- Closes the hub of a track's road wheel and holds the wheel on its axle.
- Datum: outer face of the outer bearing (20 × 47 × 14 mm), on the wheel's axis.
- The bearing's inner ring must be clamped. Its flat face reaches to 28.6 mm diameter. Its outer ring turns and must stay free.
- The hub's bore, 46.97 mm, runs on 3 mm past the datum and turns with the wheel.
- The axle, 19.98 mm, ends 0.5 mm short of the datum, with an M12 thread in its end.
- Bolt tension: up to 35 kN.
- Cap and bolt head (7.5 mm high) must stay within 15 mm of the datum, inside the track's edge.
- Mud, water and stones.
- 300 a year.

One disc does both jobs. A raised land, 27 mm across and 1 mm high, presses on the inner ring alone. Because the axle ends 0.5 mm short, the bolt's force goes into the ring and not into the axle.

Behind the land the disc widens to 46 mm. It sits in the hub's mouth with about 0.5 mm of air all round and 1 mm off the turning outer ring. That narrow gap keeps stones and most mud off the bearing, whose own seal does the rest.

With its land the disc is 6 mm thick. With the bolt's head it comes to 13.5 mm. Shear round the 18 mm head is 35 kN / (π × 18 × 6) = 103 MPa, so I use C45 steel, turned from bar and zinc plated. The hole for the bolt is 13 mm.

The model, in CadQuery:

```python
"""Wheel cap."""

import cadquery as cq

WHEEL_CAP_T = 6

# Radius and height round the turned section, chamfers included
WHEEL_CAP = [
    (13 / 2, 0.5),
    (13 / 2 + 0.5, 0),
    (27 / 2, 0),
    (27 / 2, 1),
    (46 / 2 - 0.3, 1),
    (46 / 2, 1 + 0.3),
    (46 / 2, WHEEL_CAP_T - 1),
    (46 / 2 - 1, WHEEL_CAP_T),
    (13 / 2 + 0.5, WHEEL_CAP_T),
    (13 / 2, WHEEL_CAP_T - 0.5),
]

result = (
    cq.Workplane("XZ")
    .polyline(WHEEL_CAP)
    .close()
    .revolve(360, (0, 0, 0), (0, 1, 0))
)
```
